The right-hand upright links the middle hinge of a folding golf trolley to its handle hinge and carries up to 42 N m of fore-and-aft bending, outdoors; 2,500 are needed a year. Taking the middle hinge's axis in the trolley's centre plane as datum, the lower socket lies 93 mm to the right and leans back 35° from the vertical, while the upper one is vertical, 143 mm to the right, under a parallel hinge axis 162 mm behind and 342 mm above. Both sockets are bored to 21.9 mm, end 26 mm from their hinge axes and are crossed by 5 mm fasteners, parallel to those axes, at 38 and 57 mm; a light 22 mm sensor arm joins the upright 99 mm right, 60 mm behind and 86 mm above the datum.

The sockets fix the outside at 22 mm, so the wall carries the load. A 3 mm wall gives a section modulus of 753 mm³, and 42 N m then makes 56 MPa, which 6061-T6 takes with room for knocks.

The tube leaves the lower socket along its lean. It turns by 14° at 80 mm from the hinge, runs outward and back, and turns by 37° into the vertical. Both bends have one radius, 130 mm, so one die makes them. That is wide for this tube and keeps it round. The tube is bent soft and aged after the sensor arm is welded on, so bends and weld both regain strength.

Two 5.1 mm cross holes at each end match the sockets' fasteners. They run parallel to the hinge axes, so they lie at the neutral line of the fore-and-aft bending and cost little strength.

The model, in CadQuery:

```python
"""Right upright, where it stands in the trolley: x to the right, y forward, z up. The origin lies on the floor under the drive axle's middle, so the brief's datum is at KNEE."""

import math
import cadquery as cq

X = cq.Vector(1, 0, 0)
Z = cq.Vector(0, 0, 1)
KNEE = cq.Vector(0, 165, 349)  # the middle hinge
HEAD = cq.Vector(0, 3, 691)  # the hinge of the handle and the bag cradle
RAKE = 35  # of base tubes and uprights, from the vertical
TUBE_D = 22
BASE_WALL = 3
KNEE_X = 73
OUTER_SOCKET, UPRIGHT_KINK, UPRIGHT_X, UPRIGHT_BEND = 20, 80, 143, 130
UPRIGHT_FOOT_X = KNEE_X + OUTER_SOCKET
SOCKET_SCREWS = (38, 57)
SOCKET_FLOOR = 26
SLEEVE_D = 5


def sin(degrees):
    return math.sin(math.radians(degrees))


def cos(degrees):
    return math.cos(math.radians(degrees))


def heading(degrees):
    """A direction in the side view, from straight ahead upward."""
    return cq.Vector(0, cos(degrees), sin(degrees))


def centre_line(corners, radius):
    """Straights from corner to corner, joined by bends of one radius."""
    edges, last = [], corners[0]
    for before, corner, after in zip(corners, corners[1:], corners[2:]):
        way_in, way_out = (corner - before).normalized(), (after - corner).normalized()
        setback = radius * math.tan(way_in.getAngle(way_out) / 2)
        start, end = corner - way_in * setback, corner + way_out * setback
        edges += [cq.Edge.makeLine(last, start), cq.Edge.makeTangentArc(start, way_in, end)]
        last = end
    return cq.Wire.assembleEdges([*edges, cq.Edge.makeLine(last, corners[-1])])


def tube(corners, radius, d, wall):
    return (
        cq.Workplane(cq.Plane(origin=corners[0], normal=corners[1] - corners[0]))
        .circle(d / 2)
        .circle(d / 2 - wall)
        .sweep(centre_line(corners, radius), transition="transformed")
    )


UP_RAKE = heading(90 + RAKE)
UPRIGHT_FOOT = KNEE + X * UPRIGHT_FOOT_X
UPRIGHT_CORNER = KNEE + X * UPRIGHT_X + UP_RAKE * ((KNEE.y - HEAD.y) / sin(RAKE))
UPRIGHT_KNEE = UPRIGHT_FOOT + UP_RAKE * UPRIGHT_KINK


def socket_screws(root, way):
    """Where the two sleeve nuts of a hinge socket pass through its tube."""
    places = [root + way * r for r in SOCKET_SCREWS]
    return (
        cq.Workplane("YZ", origin=(root.x + TUBE_D / 2, 0, 0))
        .pushPoints([(p.y, p.z) for p in places])
        .circle((SLEEVE_D + 0.1) / 2)
        .extrude(-(TUBE_D + 3))
    )


UPRIGHT_PATH = [
    UPRIGHT_FOOT + UP_RAKE * SOCKET_FLOOR,
    UPRIGHT_KNEE,
    UPRIGHT_CORNER,
    HEAD + X * UPRIGHT_X - Z * SOCKET_FLOOR,
]

result = (
    tube(UPRIGHT_PATH, UPRIGHT_BEND, TUBE_D, BASE_WALL)
    .cut(socket_screws(UPRIGHT_FOOT, UP_RAKE))
    .cut(socket_screws(HEAD + X * UPRIGHT_X, Z * -1))
)
```
